We need a part that carries one headlamp in the flooded nose of a small underwater vehicle. There are two lamps per vehicle, 120 parts a year.

Take the lamp's axis and its flat back face as datum. The lamp is 40 mm in diameter, 31.5 mm long and weighs about 75 g. It sits in a 41 mm opening in the nose. Its back has two M3 threads, 6 mm deep, 9 mm below the axis and 9 mm to either side. Its cable fitting leaves the back 9.8 mm above the axis and is 12 mm across.

The hull offers two bosses with M3 inserts. Their tops lie 30 mm below the axis, 8.5 mm ahead of the back face, 16 mm apart.

A thruster stands 5 mm behind the lamp's back; screw heads must fit in that gap too. The bosses are reached from above before the lamp goes in, and the lamp's back from behind before the thruster does. On the lifting line the vehicle hangs nose down, and a snatch loads the lamp with three times its weight. Fresh and sea water.

The tight place is behind the lamp. A 3 mm upright plus a 1.65 mm button head takes 4.65 mm of the 5 mm. With a 4 mm plate the heads would touch the thruster.

The foot therefore runs forward, under the lamp. It is 13 mm long and 4 mm thick, which suits an M3 × 8 screw in its insert. Its two screws go in first; the lamp then covers them.

The upright is 27 mm wide and 26 mm high. It ends 4 mm below the lamp's axis, clear of the cable fitting. A 3 mm rib braces the corner and stays below the lamp's barrel.

The load is small: 0.075 × 9.81 × 3 = 2.2 N, about 16 mm ahead of the plate and 26 mm above the foot. With the nose down, its lever on the plate's root is at most √(16² + 26²) = 31 mm. That is 68 N mm on a 27 × 3 mm section, about 1.7 MPa.

PA12 printed in nylon powder doesn't corrode, and the angle with its rib comes out in one piece without a tool. All four holes are 3.4 mm, which lets the lamp be centred in its opening.

The model, in build123d:

```python
"""Lamp bracket. The lamp's back face is the plane y = 0 and its front points to -y; its axis lies at x = 0, z = 30."""

from build123d import *

SIDES = (1, -1)
UP = (Align.CENTER, Align.CENTER, Align.MIN)
CLEAR = {2: 2.4, 3: 3.4, 4: 4.5, 5: 5.5, 6: 6.6}
GRIP = 4  # what an M3 x 8 screw clamps over its insert
AXIS_Z = 140  # height of the lamp's axis in the vehicle
LAMP_BRACKET = (110, -13, -8.5)
BRACKET_SCREWS = 16
NOZZLE_FOOT_W = 26
LAMP_SCREWS = [(9, 9), (-9, 9)]
LAMP_WALL = 3


def rounded_outline(corners):
    """A polygon of (x, y, corner radius)."""
    with BuildSketch() as outline:
        Polygon(*[c[:2] for c in corners], align=None)
        for x, y, r in corners:
            if r:
                fillet(outline.vertices().sort_by_distance((x, y, 0))[0], r)
    return outline.sketch


def mirrored(half):
    return [*half, *[(-x, *rest) for x, *rest in half[::-1]]]


def bracket(width, thickness, height, foot, holes, foot_hole):
    """An angle that stands on z = 0: its seat is the plane y = 0, its foot reaches to y = foot"""
    with BuildPart() as angle:
        with BuildSketch(Plane.XZ):
            add(rounded_outline(mirrored([(width / 2, 0, 0), (width / 2, height, 3)])))
            with Locations(*holes):
                Circle(CLEAR[3] / 2, mode=Mode.SUBTRACT)
        extrude(amount=-thickness)
        with Locations((0, foot / 2)):
            Box(width, abs(foot), GRIP, align=UP)
        with BuildSketch(Plane.YZ):
            Polygon((thickness / 2, GRIP), (foot, GRIP), (thickness / 2, GRIP + (height / 2 if foot > 0 else 5)), align=None)
        extrude(amount=1.5, both=True)
        with Locations(*[(s * BRACKET_SCREWS / 2, foot_hole) for s in SIDES]):
            Cylinder(CLEAR[3] / 2, 2 * GRIP + 1, mode=Mode.SUBTRACT)
    return angle.part


z, foot, foot_hole = LAMP_BRACKET

result = bracket(NOZZLE_FOOT_W + 1, LAMP_WALL, AXIS_Z - 4 - z, foot, [(x, AXIS_Z - y - z) for x, y in LAMP_SCREWS], foot_hole)
```
